Four of these plain bearings carry the spring balancer of a robot arm: two in its housing and two in the eye of its rod.

- Bore of the housing or eye: 48 mm, reamed, in iron or steel. The bearing must stay put in it.
- Pin: hardened and ground, 39.98 mm. It rocks by 25° each way in the housing, and further in the eye.
- For each bearing, 20.8 mm of length is free in the housing and 23 mm in the eye.
- It must also take side rubbing. The gap beside each bore is 2.2 mm in the housing and 4 mm in the eye.
- In the housing, grease arrives from outside through the bore's wall, 8 mm in from the mouth, and must reach the pin.
- Load: 10 kN on each.
- Dusty, greased a few times a year; 1,200 a year.

Slow rocking under load with grease is work for a bronze bush. At 10 kN on 40 × 20 mm the pressure is 12.5 MPa, which phosphor bronze bears well. A rolling bearing would rock over the same few rollers.

The outside is 48.1 mm, a 0.1 mm press in the bore. Pressing closes the bush by about as much, so the bore is turned to 40.15 mm and ends near 40.05 mm, which leaves about 0.07 mm of running play. Seat and bore are turned in one chucking, so that they run true to each other.

A flange 60 mm across and 2 mm thick takes the side rubbing and fits the narrower of the two gaps. One 4 mm hole, 8 mm from the flange's inner face, lets the grease through the wall. All four bushes have it, so there is only one part to stock and no way to mix them up.

The model, in OpenSCAD:

```openscad
// Pivot bush.

$fn = 96;

CHAMFER = 0.5;
BUSH_PRESS = 0.1;
TRUNNION_Y = 144.8;
GREASE_WAY_Y = TRUNNION_Y - 8;

flange_r = 60 / 2;
body_r = (48 + BUSH_PRESS) / 2;
bore_r = (40.05 + BUSH_PRESS) / 2;
bottom = -2;
top = 20;

grease_hole_d = 4;
grease_hole_depth = 6;
grease_hole_x = 24;
eps = 0.2;

// The half section, with every square outer corner chamfered.
module section() {
    polygon([
        [bore_r + CHAMFER, bottom],
        [flange_r - CHAMFER, bottom],
        [flange_r, bottom + CHAMFER],
        [flange_r, -CHAMFER],
        [flange_r - CHAMFER, 0],
        [body_r, 0],
        [body_r, top - CHAMFER],
        [body_r - CHAMFER, top],
        [bore_r + CHAMFER, top],
        [bore_r, top - CHAMFER],
        [bore_r, bottom + CHAMFER]
    ]);
}

module grease_hole() {
    translate([grease_hole_x - grease_hole_depth, 0, TRUNNION_Y - GREASE_WAY_Y])
        rotate([0, 90, 0])
            cylinder(d = grease_hole_d, h = grease_hole_depth + eps);
}

difference() {
    rotate_extrude() section();
    grease_hole();
}
```
